Design the one-piece horizontal tail of a drone, which tilts as a whole by 25° each way, has at least 0.055 m² of area and carries up to 16 N at 20 m/s in rain. All places are measured aft from its pivot and up from its mid-plane: the tail cone it straddles is 46 mm wide at 40 mm ahead and ends 8 mm behind, and two M4 screws at 28 and 88 mm clamp it to a saddle pad 4 mm thick, whose underside lies 3 mm up and whose plan runs from 12 to 94.5 mm aft: 20 mm wide at its front edge, 36 mm wide from 22 to 46 mm aft, and 12 mm wide from 66 mm aft to its end. The screws' nuts come from below, with a 7 mm barrel, a 12 × 1 mm flange and an overall length of 6.2 mm, a 4 mm carbon rod 400 mm long at 40 mm aft stiffens it, the servo can give 0.8 N m at the pivot, and the yearly need is 300.

I mould it in foam round the carbon rod, so rod and foam are joined without a glue step. The load on one half is 8 N at about 120 mm from the centre, or 0.96 N m. The rod alone would carry that at 150 MPa.

The span is 560 mm and the chord tapers from 154 mm beside the tail cone to 65 mm at the tips, which gives about 0.061 m² after the cut-out. Beside the cone the leading edge starts about 35 mm ahead of the pivot. Lift then acts about 13 mm behind the pivot, so the tail trails by itself and asks only 0.2 N m of the servo.

A notch 48 mm wide and open to the front clears the tail cone by 1 mm a side. The saddle pad lies in a recess with 0.4 mm of play, and the nuts have stepped seats below. A small slot in the middle is where the mould grips the rod. Under the pad a plain recess floor would leave only 1 mm of foam over the rod, 1.5 mm less than the foam fills. So the floor has a groove above the rod, 6 mm wide, 3 mm deep and as long as the recess is wide there. It bares the rod's upper half, and the mould's rib keeps 1 mm on each side of the rod. The trailing edge is 2.5 mm thick, as thin as the foam fills.

The part in build123d (millimetres):

```python
"""Tailplane. All-moving; its origin is the pivot."""

from build123d import *

BOND = 0.1  # glue line
TRAILING_DROP = 0.027
TRAILING_EDGE = 2.5  # as thin as moulded foam fills
FOIL = [(1, 1, 0, 1), (0.2, -0.6, 0.88, 0.6), (-0.2, 0.2, 0.89, 0.2)]  # upper poles: share of the chord, of its square, of the thickness, of the edge
TAIL_THICKNESS = 0.09
TAILPLANE_HALF, TAILPLANE_ROOT, TAILPLANE_TIP = 280, (-40, 122), (13, 78)  # leading and trailing edge, aft of the pivot
TAILPLANE_NOTCH, TAILPLANE_SCREWS, TAILPLANE_SPAR = (48, 16), (28, 88), (40, 4, 400)  # spar: place, diameter, length
SADDLE_WIDTH, SADDLE_SEAT, SADDLE_PAD = 20, 3, (36, 12, 4)  # pad: width in front and behind, thickness
TAIL_NUT, TAIL_NUT_FLANGE = (7, 6.2), (12, 1)


def block(x0, x1, y0, y1, z0, z1):
    return Solid.make_box(x1 - x0, y1 - y0, z1 - z0, Plane((x0, y0, z0)))


def rod(d, start, end):
    way = Vector(end) - Vector(start)
    return Solid.make_cylinder(d / 2, way.length, Plane(start, z_dir=way))


def foil(lead, trail, thickness, hinge=None, belly=0, droop=0, blunt=TRAILING_EDGE):
    """The poles (y, z) of a section, from the trailing edge over the top and round the nose. With a hinge station it is cambered, and its mean line passes z = 0 there."""
    chord, poles = trail - lead, []
    for share, square, full, edge in FOIL + [(s, q, -h, -e) for s, q, h, e in FOIL[::-1]]:
        mean = TRAILING_DROP * (share * (hinge - lead) - square * chord) / (trail - hinge) * chord if hinge else 0
        poles.append((lead + share * chord, mean - droop * square - 2 * belly * (share - square) + full * thickness + edge * blunt / 2))
    return poles


def foil_section(spot, *row):
    """A closed section; spot turns its (y, z) into a point in space."""
    poles = [spot(y, z) for y, z in foil(*row)]
    return Wire([Edge.make_bezier(*poles), Edge.make_line(poles[-1], poles[0])])


def tailplane_form():
    rows = ((-TAILPLANE_HALF, TAILPLANE_TIP), (0, TAILPLANE_ROOT), (TAILPLANE_HALF, TAILPLANE_TIP))
    return Solid.make_loft([foil_section(lambda y, z: Vector(x, y, z), lead, trail, (trail - lead) * TAIL_THICKNESS) for x, (lead, trail) in rows], ruled=True)


HIGH = (Align.CENTER, Align.CENTER, Align.MAX)


def tailplane_spar():
    y, d, length = TAILPLANE_SPAR
    return rod(d, (-length / 2, y, 0), (length / 2, y, 0))


def saddle_pad(gap=0):
    """The plan of the pad that the tailplane is screwed to."""
    wide, narrow, past_spar = SADDLE_PAD[0] / 2 + gap, SADDLE_PAD[1] / 2 + gap, TAILPLANE_SPAR[0] + 6 + gap
    side = [(SADDLE_WIDTH / 2 + 2 * gap, TAILPLANE_NOTCH[1] - 4), (wide, TAILPLANE_SCREWS[0] - 6 - gap), (wide, past_spar), (narrow, past_spar + 20), (narrow, TAILPLANE_SCREWS[1] + 6.5 + gap)]
    return Face(Wire.make_polygon([(x, y, SADDLE_SEAT) for x, y in side + [(-x, y) for x, y in side[::-1]]]))


with BuildPart() as tailplane:
    add(tailplane_form())
    add(block(-TAILPLANE_NOTCH[0] / 2, TAILPLANE_NOTCH[0] / 2, -60, TAILPLANE_NOTCH[1], -20, 20), mode=Mode.SUBTRACT)
    add([tailplane_spar(), Solid.extrude(saddle_pad(0.4), (0, 0, 20))], mode=Mode.SUBTRACT)
    with Locations((0, TAILPLANE_SPAR[0], 0)):  # where the mould grips the spar
        Box(8, TAILPLANE_SPAR[1] + 2, 30, mode=Mode.SUBTRACT)
    with Locations((0, TAILPLANE_SPAR[0], SADDLE_SEAT)):  # bares the spar's upper half under the pad, where foam would be too thin to fill
        Box(SADDLE_PAD[0] + 2 * 0.4, TAILPLANE_SPAR[1] + 2, SADDLE_SEAT, align=HIGH, mode=Mode.SUBTRACT)
    with Locations([(0, y, SADDLE_SEAT - TAIL_NUT[1] + TAIL_NUT_FLANGE[1]) for y in TAILPLANE_SCREWS]):
        Cylinder(TAIL_NUT[0] / 2 + BOND, 30, mode=Mode.SUBTRACT)
        Cylinder(TAIL_NUT_FLANGE[0] / 2 + 0.2, 10, align=HIGH, mode=Mode.SUBTRACT)

result = tailplane.part
```
